The upper end of each ladder stile is a sawn aluminium tube that can cut hands, scratch paintwork and let in rain. Design the plug that closes it.

- Tube outside: 25 x 73 mm, corners 2.5 mm
- Tube inside: 22 x 69.5 mm, corners 1 mm
- Blind rivet ends stand in the bore from 24 mm below the cut end
- A roller turns about 4 mm from one broad face, so stay within 2 mm of the tube's outside

It carries no load but knocks against walls and van racks, and must stay in place outdoors for years. It should go in by hand or with a light press, with nothing else to fit. Two a ladder: 12,000 a year.

With no load to carry, the plug can be soft: a TPE moulding won't scratch, and its own squeeze holds it in the tube.

The shank is 20 mm long, which stops 4 mm short of the rivets. Its sleeve is 0.8 mm clear of the bore a side, and four ribs round it are 0.4 mm larger than the bore a side. Each rib has a 1.2 mm lead-in that starts smaller than the bore, so the plug enters easily and then grips.

The collar is 4.5 mm thick and covers the sawn edge with 0.75 mm to spare all round, well clear of the roller. Its outer edge is rounded by 1.2 mm. The inside is hollow, with a 1.6 mm wall at the shank's end and a 2.5 mm floor, which keeps the section even and lets the ribs give. Two slides in the injection mould form the ribs.

CAD program (FreeCAD, mm):

```python
"""Head plug, drawn upside down: z = 0 is the tube's cut end, and z runs down into the tube."""

import math

import FreeCAD as App
import Part
from FreeCAD import Vector

STILE_W, STILE_D, STILE_R = 25, 73, 2.5
STILE_WALL, STILE_EDGE = 1.5, 1.75  # broad walls and reinforced narrow ones
COLLAR_PROUD, COLLAR_DRAFT = 0.75, 1.5
SHANK_PLAY, SHANK_WALL, FLOOR_R, DRAFT = 0.8, 1.6, 0.5, 0.75
RIB_LEAD, RIB_PITCH = 1.2, 5  # barbed ribs round the shanks
CAP_H = 4.5
CAP_R = 1.2
CAP_SHANK, CAP_FLOOR, CAP_LAND, CAP_GRIP = 20, 2.5, 2, 0.4  # soft ribs, squeezed so much a side


def stile_outline(grow=0):
    """Width, depth and corner radius."""
    return STILE_W + 2 * grow, STILE_D + 2 * grow, STILE_R + grow


def stile_bore(grow=0):
    """Width, depth and corner radius."""
    return (
        STILE_W + 2 * (grow - STILE_WALL),
        STILE_D + 2 * (grow - STILE_EDGE),
        STILE_R - STILE_WALL + max(grow, 0),
    )


def rounded_wire(width, depth, radius, z):
    x, y = width / 2, depth / 2
    cx, cy = x - radius, y - radius
    up = Vector(0, 0, 1)
    return Part.Wire([
        Part.makeLine(Vector(x, -cy, z), Vector(x, cy, z)),
        Part.makeCircle(radius, Vector(cx, cy, z), up, 0, 90),
        Part.makeLine(Vector(cx, y, z), Vector(-cx, y, z)),
        Part.makeCircle(radius, Vector(-cx, cy, z), up, 90, 180),
        Part.makeLine(Vector(-x, cy, z), Vector(-x, -cy, z)),
        Part.makeCircle(radius, Vector(-cx, -cy, z), up, 180, 270),
        Part.makeLine(Vector(-cx, -y, z), Vector(cx, -y, z)),
        Part.makeCircle(radius, Vector(cx, -cy, z), up, 270, 360),
    ])


def prism(section, z, height):
    return Part.Face(rounded_wire(*section, z)).extrude(Vector(0, 0, height))


def tapered_prism(section, z, height, angle):
    """Narrows by the angle on every side, from z to z + height."""
    width, depth, radius = section
    inset = abs(height) * math.tan(math.radians(angle))
    start = rounded_wire(width, depth, radius, z)
    end = rounded_wire(width - 2 * inset, depth - 2 * inset, radius - inset, z + height)
    return Part.makeLoft([start, end], True, True)


def edges_at(shape, z):
    return [e for e in shape.Edges if abs(e.CenterOfMass.z - z) < 1e-4]


def plug_shank(length, land, grip=0):
    """Goes into the stile: a solid shank with barbed ribs all round."""
    lead_angle = math.degrees(math.atan2(SHANK_PLAY / 2 + grip, RIB_LEAD))
    lead = tapered_prism(stile_bore(grip), -RIB_LEAD, RIB_LEAD, lead_angle)
    rib = prism(stile_bore(grip), -RIB_LEAD - land, land).fuse(lead)

    shank = prism(stile_bore(-SHANK_PLAY), 0, length)
    for z in range(length, 0, -RIB_PITCH):
        shank = shank.fuse(rib.translated(Vector(0, 0, z)))
    return shank.removeSplitter()


def plug_core(length, collar, floor):
    """The hollow in a plug, from the shank's end down to the floor."""
    core = tapered_prism(
        stile_bore(-SHANK_PLAY - SHANK_WALL), length, floor - length - collar, DRAFT
    )
    return core.makeFillet(FLOOR_R, edges_at(core, floor - collar))


plug = tapered_prism(stile_outline(COLLAR_PROUD), 0, -CAP_H, COLLAR_DRAFT)
plug = plug.makeFillet(CAP_R, edges_at(plug, -CAP_H))
plug = plug.fuse(plug_shank(CAP_SHANK, CAP_LAND, CAP_GRIP))
plug = plug.cut(plug_core(CAP_SHANK, CAP_H, CAP_FLOOR)).removeSplitter()

result = plug
Part.show(result)
```
